Once a servo motor's stator is wound, each slot must be closed toward the rotor, and the two coils that share it, always of different phases, kept apart. 240,000 pieces a year.

Sizes in mm; radii from the motor's axis, along the slot:
- The slot's lining has two lips whose outer faces lie at radius 47.0, with a gap of 3.2 between them. Inside the lining the slot is 10.7 wide there, and its floor is at 61.7.
- The coils begin at radius 48.0 and leave a lane 3 wide down the middle of the slot.
- The slotted iron is 69 long; the end turns stand 11.7 out of each end.
- The piece goes in endwise, past finished coils.
- Up to 600 V between the coils, 130 °C. Resin fixes everything afterwards.

Two jobs, closing and parting, fit one T-shaped section. The head is 10 mm wide and 0.8 mm thick, which fits the 1 mm between lips and coils. It laps each lip by 3.4 mm, so no wire can work through to the rotor. The fin is 1.5 mm thick in the 3 mm lane, so it slides past the wire with 0.75 mm on each side, and it ends 0.1 mm short of the lining's floor.

The piece is 91 mm long, 11 mm past the iron at each end, so the fin also stands between the end turns over nearly their whole height.

A constant section suits polyester profile, cut to length. The long edges are rounded by 0.3 mm to spare the wire's enamel on the way in.

The model, in OpenSCAD:

```openscad
// Slot wedge.

$fn = 96;

STACK_L = 76;
SHEET = 0.5;
END_SHEETS = 7;
SLOT_TOP = 46.5;
SLOT_DEEP = 62.2;
ACTIVE_L = STACK_L - 2 * END_SHEETS * SHEET;
LINER_T = 0.5;
// it laps each lip by 3.4, and its fin parts the two phases of a slot
WEDGE_T = 0.8;
WEDGE_W = 10;
WEDGE_FIN = 1.5;
WEDGE_OVER = 11;
WEDGE_R = 0.3;

module plan(x0, x1, y0, y1) {
    translate([x0, y0])
        square([x1 - x0, y1 - y0]);
}

// Rounds the outer and the inner corners.
module fillet_corners(r) {
    offset(r = r) offset(delta = -r)
        offset(r = -r) offset(delta = r)
            children();
}

WEDGE_L = ACTIVE_L + 2 * WEDGE_OVER;

// Pushed in after winding: its head shuts the slot behind the liner's lips, its fin goes into the needle's lane.
module slot_wedge() {
    head = SLOT_TOP + LINER_T;
    linear_extrude(height = WEDGE_L)
        fillet_corners(WEDGE_R)
            union() {
                plan(head, head + WEDGE_T, -WEDGE_W / 2, WEDGE_W / 2);
                plan(head, SLOT_DEEP - LINER_T - 0.1, -WEDGE_FIN / 2, WEDGE_FIN / 2);
            }
}

slot_wedge();
```
